In this pallet truck a crank across the frame passes the lift's motion to both forks. Your part is its body: it turns by 37° on a fixed 25 mm shaft and makes both sides move as one.

Datum is the truck's midplane, along the shaft. Lugs hold the shaft, with inner faces at ±288 mm. The tube runs on two pressed-in bushes, 25 mm bore, 28 mm outside and 25 mm long, as far out as possible. A 25 mm thick lever plate is welded round it at ±255 mm.

With a central load each plate presses on the tube with 25 kN, square to the shaft. With the load 60 mm off centre it is 30 kN on one side, and 0.3 kN m of twist between the plates. Expect 400,000 lifts. Other parts leave a space 50 mm across round the axis. It works near the floor, in dust, without grease. 200 a year.

Bending next to the lever plates sizes this tube. The bushes' middles lie at 274.5 mm, 19.5 mm outside the plates, so 30 kN makes 585 N m. A tube of 45 mm with 9 mm wall has a section modulus of 7,790 mm³, which gives 75 MPa. The twist adds 19 MPa of shear. That is modest for S355, as it should be beside welds that see 400,000 lifts.

The heavy wall has a second use. Its 27 mm bore is just under the bushes' 28, so each seat is only a light cut, 27 mm deep, and the wall there is still 8.5 mm. A chamfer at each mouth starts the bush. Each bush bears 30,000 / (25 × 25) = 48 MPa, which suits a dry liner.

Heavy steel tube is cut and faced to 574 mm, 1 mm short of each lug. The seats are reamed after the plates are welded on, because welding pulls the tube and would spoil them.

CAD program (OpenSCAD, mm):

```openscad
// Crank tube.

$fn = 96;

SIDES = [-1, 1];  // right, left
CRANK_BUSH = 28;  // ISO 3547: outside
LEAD_IN = 0.5;
CRANK_TUBE = 45;
CRANK_WALL = 9;
CRANK_HALF = 287;
CRANK_SEAT = 27;
eps = 0.01;

// A cylinder along z.
module rod(d, z0, z1) {
    translate([0, 0, min(z0, z1)])
        cylinder(d = d, h = abs(z1 - z0));
}

// The chamfer at the mouth of a bore of d at z, which opens toward way (1 or -1).
module lead_in(d, z, way) {
    translate([0, 0, z])
        mirror([0, 0, way < 0 ? 1 : 0])
            translate([0, 0, -LEAD_IN])
                cylinder(r1 = d / 2, r2 = d / 2 + LEAD_IN + eps, h = LEAD_IN + eps);
}

difference() {
    rod(CRANK_TUBE, -CRANK_HALF, CRANK_HALF);
    rod(CRANK_TUBE - 2 * CRANK_WALL, -CRANK_HALF - eps, CRANK_HALF + eps);
    for (s = SIDES) {
        rod(CRANK_BUSH, s * (CRANK_HALF - CRANK_SEAT), s * (CRANK_HALF + eps));
        lead_in(CRANK_BUSH, s * CRANK_HALF, s);
    }
}
```
